On each side of a robot's tilting head, a 2 mm sheet arm is bolted to a servo's horn, and a short axle must continue the horn's axis outward into a ball bearing; 4,000 a year. Measured from the arm's outer face, the bearing (6 mm bore, 5 mm wide) begins at 6 mm. Behind the arm's 6.4 mm hole, the horn has a 6 mm centring bore 3 mm deep and two M3 threads on a 15 mm circle, whose 5.7 mm screw heads bear on the new part. A hand leaning on the head loads the bearing with some 50 N, and the head must lift out of its bearings by hand.

Axle and horn have to share one axis, or the servo would fight the bearing at every tilt. The sheet arm can't align them, since its hole is loose. So the stub has a spigot of 5.98 mm that reaches 4.5 mm back, through the arm and into the horn's bore, ending 0.5 mm short of its bottom.

A flange of 22 x 2 mm clamps the arm under the two M3 screws. Above it the neck is 8 mm thick, which leaves 0.65 mm beside the screw heads and forms the shoulder for the bearing at 6 mm. The journal is 5.99 mm, a sliding fit, with a chamfer to find the ring.

Strength is no issue: 50 N at 6.5 mm from the flange gives about 6.5 MPa in the neck. Stainless 303 turns well and needs no plating on its fits. Spigot and journal come from one clamping, so they are concentric; then the stub is parted off and its flange drilled.

CAD program (build123d, mm):

```python
"""Tilt stub. Its spigot passes through the carrier's arm and centres it in the servo's horn."""

import math
from build123d import *

SIDES = (-1, 1)
UP = Vector(0, 0, 1)
CLEARANCE = {2.9: 3.4, 3: 3.4, 3.5: 4, 4: 4.5, 5: 5.5, 6: 6.6}
HEAD_CARRIER_T = 2
TILT_BEARING = (6, 13, 5)
SLIP = 0.01  # g6 journals: the head lifts out of its bearings by hand
HORN_PILOT = (6, 3)
SERVO = (46.5, 28.5, 34)
HORN_T = 5
HORN_PCD = 15
STUB_D, STUB_T, STUB_NECK, TILT_BEARING_X = 22, 2, 8, 30
STUB_SPIGOT = (HORN_PILOT[0] - 0.02, HEAD_CARRIER_T + HORN_PILOT[1] - 0.5)


def pin(at, way, d, length, draft=0.0):
    """A round pin from a point along a way; it widens by the draft."""
    plane = Plane(origin=at, z_dir=way)
    return Solid.make_cone(d / 2, d / 2 + length * math.tan(math.radians(draft)), length, plane) if draft else Solid.make_cylinder(d / 2, length, plane)


def holes(spots, d, z, depth):
    return [pin((x, y, z), UP, d, depth) for x, y in spots]


def stub_profile():
    """Radius and height, from its seat on the carrier's arm."""
    (bore, _, width), shoulder = TILT_BEARING, TILT_BEARING_X - SERVO[2] / 2 - HORN_T - HEAD_CARRIER_T
    r = (bore - SLIP) / 2
    return [(STUB_D / 2, 0), (STUB_D / 2, STUB_T), (STUB_NECK / 2, STUB_T), (STUB_NECK / 2, shoulder), (r, shoulder), (r, shoulder + width - 0.5), (r - 0.5, shoulder + width)]


d, length = STUB_SPIGOT
with BuildPart() as stub:
    with BuildSketch(Plane.XZ):
        Polygon((0, -length), (d / 2, -length), (d / 2, 0), *stub_profile(), (0, stub_profile()[-1][1]), align=None)
    revolve(axis=Axis.Z)
    add(holes([(0, s * HORN_PCD / 2) for s in SIDES], CLEARANCE[3], 0, STUB_T), mode=Mode.SUBTRACT)

result = stub.part
```
